Four feet carry a benchtop laboratory robot of at most 40 kg; on an uneven bench two of them may take it all, 40 x 9.81 / 2 = 196 N each. Each foot enters an M8 thread through the 6 mm aluminium base plate, with an M8 nut 6.8 mm high above it, and holds the plate's underside 28 mm above the bench, of which a rubber pad 25 mm across and 2 mm thick makes up the lowest 2 mm. At the front feet the rear edge of the sill stands 14.8 mm from the thread's axis; spilled buffer and ethanol may wet the feet, and 1,200 are needed a year.

Each foot must fill 26 mm between pad and plate and carry 196 N where spills may reach it. I turn it in one piece from aluminium 6061-T6 bar, which does not rust.

The 28 mm body ends in a flat shoulder against the plate, so the weight does not pass through the thread. On π/4 x (28² - 8²) = 565 mm² the pressure is only 0.35 MPa. That diameter also leaves 0.8 mm to the sill. A 1 mm chamfer at the sole leaves a flat 26 mm across for the 25 mm pad.

The M8 stud is 14 mm long: 6 mm for the plate, 6.8 mm for the nut and 1.2 mm to spare. Its first 2 mm are relieved to 6.4 mm diameter, so that the shoulder seats before the thread runs out. That still leaves 4 mm of thread in the plate, and the nut locks it.

The model, in OpenSCAD:

```openscad
// Foot.

$fn = 96;

FOOT_D = 28;
FOOT_H = 26;
FOOT_STUD = 14;

// A body of revolution about z from [diameter, z] corners.
module turned(profile) {
    rotate_extrude()
        polygon([for (p = profile) [p[0] / 2, p[1]]]);
}

top = FOOT_H + FOOT_STUD;

turned([
    [0, 0],
    [FOOT_D - 2, 0],
    [FOOT_D, 1],
    [FOOT_D, FOOT_H],
    [6.4, FOOT_H],
    [6.4, FOOT_H + 2],
    [8, FOOT_H + 2],
    [8, top - 1],
    [6, top],
    [0, top]
]);
```
